A robot's gripper rolls endlessly about its own axis on this piece, which also houses the gripper's motor. Datum: the rear face of the rear bearing, z toward the gripper, in mm.

- Two ball bearings 30 × 42 × 7, at z 0 to 7 and 57 to 64.
- Behind them: a magnet ring, bore 30, at z −4.5 to −1.5.
- Drive gear: bore 30.1, z 64 to 74, 3 mm key, one M4 thread 19.5 off the axis. 14 N m peak.
- Cover: bore 50.2, z 75 to 81.3, to be sealed against rain.
- Motor: 22 across, 92 long, two M2.5 threads on a 17 circle, with a shaft seal and an 8 mm lead screw. Gripping pulls the screw's nut toward the motor with 1,100 N.
- Two palm plates, inner faces 13.3 apart, from z 82 on, with screw holes at x ±16, z 88.
- Load: 5 kg, 297 from the datum.
- 60 a year.

Everything here is concentric, so the spindle is turned in one piece from 7075-T6, which is light at the end of an arm.

A 29.98 mm tube carries bearings, magnet ring and gear. Bored 22.2 for the motor, it keeps 3.9 mm of wall, and 2.1 under the key. A circlip groove behind the rear bearing and the flange ahead of the gear hold the stack together.

The motor sits behind an end wall. Gripping draws it against that wall, so its two small screws don't carry the 1,100 N.

The 50 mm flange has a groove 46.8 across for a 2 mm O-ring. In the 50.2 bore the ring is squeezed by 0.3 mm. It doesn't close the wall's 9 mm hole for the lead screw or the flange's 4.5 mm hole for the gear's screw. The motor's own seal keeps rain out of the motor, but not from creeping round it, so the rim of its face and the head of the gear's screw are set in sealant. The bead on the rim runs outside the motor's two screws, and so closes their holes too; the motor is screwed home while it is wet, so that its face still bears on the wall. Whoever takes out the motor or the gear's screw must seal it anew.

Beyond the flange, two flats are milled to leave a tongue 13.3 thick, which sets the palm plates' distance and has M4 threads for them. At its root, 5 kg causes only some 10 N m. The surface is hard anodised, with the fits masked.

CAD program (CadQuery, mm):

```python
"""Gripper spindle. z here is the brief's z plus 82."""

import math
import cadquery as cq

CLEAR = {2.5: 2.9, 3: 3.4, 4: 4.5, 5: 5.5, 6: 6.6, 8: 9.0}
CAP_HEAD = {2.5: 4.5, 3: 5.5, 4: 7.0, 5: 8.5, 6: 10.0}
KEYS = {3: (3, 1.8, 1.4), 5: (5, 3.0, 2.3), 8: (7, 4.0, 3.3)}  # DIN 6885 by width: height, depth in the shaft, depth in the hub
SEAT = 0.02
LEAD_IN = 0.4

ROLL_FLOOR = 146
ROLL_END = 157
ROLL_BEARINGS = (82, 139)
SEAL_GROOVE = (46.8, ROLL_END + 1.8, ROLL_END + 4.45)  # for an O-ring 46 x 2
PALM, NECK_END, TONGUE_END, GRIP_MOTOR_FACE = 212, 164, 177, 160
GRIP_MOTOR_BOLTS, PALM_SCREWS, GEAR_SCREW = [(8.5, 0), (-8.5, 0)], [(-16, -42), (16, -42)], (0, -19.5)
PLATE_IN = 6.65

GEAR_Z = (ROLL_FLOOR + 2, ROLL_END - 1)
SPINDLE_D, SPINDLE_TOP = 30 - SEAT, ROLL_BEARINGS[0] - 6

# (radius, z), with the square outside corners chamfered
SPINDLE = [
    (11.1, SPINDLE_TOP + LEAD_IN),
    (11.1 + LEAD_IN, SPINDLE_TOP),
    (SPINDLE_D / 2 - LEAD_IN, SPINDLE_TOP),
    (SPINDLE_D / 2, SPINDLE_TOP + LEAD_IN),
    (SPINDLE_D / 2, ROLL_BEARINGS[0] - 1.6),
    (14.3, ROLL_BEARINGS[0] - 1.6),
    (14.3, ROLL_BEARINGS[0]),
    (SPINDLE_D / 2, ROLL_BEARINGS[0]),
    (SPINDLE_D / 2, GEAR_Z[1]),
    (25 - LEAD_IN, GEAR_Z[1]),
    (25, GEAR_Z[1] + LEAD_IN),
    (25, SEAL_GROOVE[1] - LEAD_IN),
    (25 - LEAD_IN, SEAL_GROOVE[1]),
    (SEAL_GROOVE[0] / 2, SEAL_GROOVE[1]),
    (SEAL_GROOVE[0] / 2, SEAL_GROOVE[2]),
    (25 - LEAD_IN, SEAL_GROOVE[2]),
    (25, SEAL_GROOVE[2] + LEAD_IN),
    (25, TONGUE_END - LEAD_IN),
    (25 - LEAD_IN, TONGUE_END),
    (0, TONGUE_END),
    (0, GRIP_MOTOR_FACE),
    (11.1, GRIP_MOTOR_FACE),
]


def keyseat(width, shaft, z0, z1):
    """The seat of a round-ended key on the +x side of a shaft."""
    height, depth, _ = KEYS[width]
    return (
        cq.Workplane("YZ", origin=(shaft / 2 - depth, 0, (z0 + z1) / 2))
        .slot2D(z1 - z0, width, 90)
        .extrude(height)
    )


def make_gripper_spindle():
    """Turns in the roll bearings, holds the gripper motor, and ends in the tongue that carries the palm plates."""
    part = cq.Workplane("XZ").polyline(SPINDLE).close().revolve(360, (0, 0, 0), (0, 1, 0))

    for y in (PLATE_IN, -26):
        part = part.cut(
            cq.Workplane("XY")
            .box(52, 26 - PLATE_IN, TONGUE_END - NECK_END, centered=False)
            .translate((-26, y, NECK_END))
        )

    # the rim of the motor's face is set in sealant, against rain from here
    part = part.cut(
        cq.Workplane("XY", origin=(0, 0, GRIP_MOTOR_FACE)).circle(9 / 2).extrude(TONGUE_END - GRIP_MOTOR_FACE)
    )

    part = part.cut(keyseat(3, 30, ROLL_FLOOR + 0.5, GEAR_Z[1] - 1.5))

    head = math.ceil(CAP_HEAD[2.5] * 2 + 0.9) / 2
    part = (
        part.faces(">Z")
        .workplane(origin=(0, 0, TONGUE_END))
        .pushPoints(GRIP_MOTOR_BOLTS)
        .cboreHole(CLEAR[2.5], head, 10, depth=TONGUE_END - GRIP_MOTOR_FACE)
    )

    part = part.cut(
        cq.Workplane("XZ")
        .pushPoints([(x, PALM + y) for x, y in PALM_SCREWS])
        .circle(4 / 2)
        .extrude(PLATE_IN, both=True)
    )

    # the screw's head is set in sealant
    return part.cut(
        cq.Workplane("XY", origin=(*GEAR_SCREW, GEAR_Z[1])).circle(CLEAR[4] / 2).extrude(NECK_END - GEAR_Z[1])
    )


result = make_gripper_spindle()
```
